An 86 mm stepper (2.3 kg, 4.5 N m, pilot 73 mm, M5 screws 69.6 mm square) drives a shaft above it through a toothed belt, and this plate holds the motor. The motor's axis lies 98.7 mm below the driven shaft, and the belt must be tightened there. Measured from the driven shaft, the supporting steel face has M5 threads 42 mm to either side, at heights of −18 and +42 mm, and ends 36 mm below the shaft. A bearing flange of 66 mm diameter stands on that face round the shaft. The motor sits on the side of the supporting face, and its belt runs about 22 mm in front of the plate's middle, pulling with up to 600 N. A belt guard needs two M4 posts, 9 mm to either side and 50 mm below the shaft. Indoors, 200 a year.

Everything here lies in one plane, so a laser-cut plate does it, with the motor's and guard's holes drilled and tapped afterwards. It is S235, 112 × 204 mm, zinc plated.

The 8 mm thickness comes from the belt and the threads. A pull of 600 N at 22 mm bends the plate by 13 N m. The weakest section runs through the lower slots beside the upper hole, where about 32 mm of width remain. Its modulus is 32 × 8² ÷ 6 = 341 mm³, which gives about 39 MPa. The motor's threads have room for ten turns of M5.

The lower hole is 73.4 mm and locates the motor's pilot. The upper one, 73 mm, clears the bearing flange by 3.5 mm all round, so the plate can slide past it. Four upright slots, 12 mm long, let it move 3.5 mm each way on its M5 screws to tighten the belt. They are 6.6 mm wide, so the screws need thick washers.

CAD program (CadQuery, mm):

```python
"""Y motor plate. The origin lies on the motor's axis, in the face that lies against the support; y runs up, with the driven shaft at y = 98.71, and z runs toward the belt."""

import cadquery as cq

CLEAR = {3: 3.4, 4: 4.5, 5: 5.5, 6: 6.6, 8: 9, 10: 11}  # ISO 273 clearance holes
NEMA34 = dict(side=86, length=80, holes=34.8, hole=5.5, front=9, rear=20, corner=6, recess=6, pilot=73, shaft=14, reach=32, flat=6, flat_l=26)
MOTOR_PLATE_T, MOTOR_PLATE_BOLTS = 8, ((-42, 42), (-18, 42))
REDUCTION_CENTRES = 98.71
BELT_GUARD_POSTS = ((-9, 9), 50)


def grid(xs, ys):
    """Every point that the listed x and y values give."""
    return [(x, y) for x in xs for y in ys]


def around(middle, offsets):
    return [middle + o for o in offsets]


def both(size):
    return (-size, size)


plate = (
    cq.Workplane("XY")
    .box(112, 204, MOTOR_PLATE_T, centered=(True, True, False))
    .edges("|Z")
    .fillet(8)
    .translate((0, (158 - 46) / 2, 0))
)

plate = (
    plate.pushPoints([(0, 0)])
    .circle(NEMA34["pilot"] / 2 + 0.2)
    .cutBlind(MOTOR_PLATE_T)
    .pushPoints([(0, REDUCTION_CENTRES)])
    .circle(36.5)  # clears the bearing flange
    .cutBlind(MOTOR_PLATE_T)
    .pushPoints(grid(MOTOR_PLATE_BOLTS[0], around(REDUCTION_CENTRES, MOTOR_PLATE_BOLTS[1])))
    .slot2D(12, CLEAR[6], 90)  # slots tighten the belt
    .cutBlind(MOTOR_PLATE_T)
    .pushPoints(grid(both(NEMA34["holes"]), both(NEMA34["holes"])))
    .circle(5 / 2)
    .cutBlind(MOTOR_PLATE_T)
    .pushPoints(grid(BELT_GUARD_POSTS[0], [REDUCTION_CENTRES - BELT_GUARD_POSTS[1]]))
    .circle(4 / 2)
    .cutBlind(MOTOR_PLATE_T)
)

result = plate
```
